- The bolt of a mailbox's rear door: turned by a cam lock, it holds the door to a fixed steel bar.
- Datum: the lock's axis; x sideways, y up.
- Lock tail: 8 mm thread with two flats 6.4 apart, facing sideways when locked. This part sits on a shoulder under a serrated washer, 15 across, and an M8 nut.
- Bar: underside at y 30, 3.4 thick, with a slot 7.2 wide from x −39.5 to +3.5.
- Locked, it must hold both when the door is pulled and when the bar is pried upward. A quarter turn toward −x must bring it wholly below the bar.
- Load: 160 N along the lock's axis, at the bar.
- Damp, salty air, and no coat that could wear off in the slot.
- One per box, 1,500 a year.

A straight cam in the slot would stop a pull on the door, but a pried bar would lift off it. This one has a throat cut in its side, so that its head hooks over the slot's end by 7.5 mm. The head's underside is 1.2 above the bar, and its edge is sloped by 1.5 as a lead-in.

On that side, all that lies below the throat stays within 30 mm of the axis, so it turns freely under the bar. The cam is 22 wide and reaches 45 up; turned, its upper side is 19 below the bar.

It is 4.8 mm stainless 304, which leaves 1.2 each side in the slot. The pull bends it about the lock's tail: 160 N × 31.7 mm over a section of 15.3 × 4.8² / 6 is 86 MPa, well under the 210 or so at which 304 yields.

Laser cut and tumbled, it needs no coat. The double-D hole has 0.3 mm of play on the tail.

The part in CadQuery (millimetres):

```python
"""Hook cam."""

import math

import cadquery as cq

T10 = 3.4
LOCK_DROP = 30
TAIL_D = 8
TAIL_FLATS = 6.4
TAIL_PLAY = 0.3
CAM_T, CAM_W, CAM_HEEL, CAM_REACH, CAM_R = 4.8, 22, 13, 45, 5
CAM_THROAT = 1
CAM_PLAY = 1.2
CAM_LEAD = 1.5


def double_d(d, flats):
    x, y = flats / 2, math.sqrt(d**2 - flats**2) / 2
    return (
        cq.Workplane("XY")
        .moveTo(x, -y)
        .lineTo(x, y)
        .threePointArc((0, d / 2), (-x, y))
        .lineTo(-x, -y)
        .threePointArc((0, -d / 2), (x, -y))
        .close()
    )


side, hook = CAM_W / 2, LOCK_DROP + T10 + CAM_PLAY
cam = (
    cq.Workplane("XY")
    .polyline([
        (-side, -CAM_HEEL), (side, -CAM_HEEL), (side, LOCK_DROP - side), (CAM_THROAT, LOCK_DROP - CAM_LEAD),
        (CAM_THROAT, hook), (side, hook + CAM_LEAD), (side, CAM_REACH), (-side, CAM_REACH),
    ])
    .close()
    .extrude(CAM_T)
    .edges("|Z and (<Y or >Y)")
    .fillet(CAM_R)
    .cut(double_d(TAIL_D + TAIL_PLAY, TAIL_FLATS + TAIL_PLAY).extrude(CAM_T))
)

result = cam
```
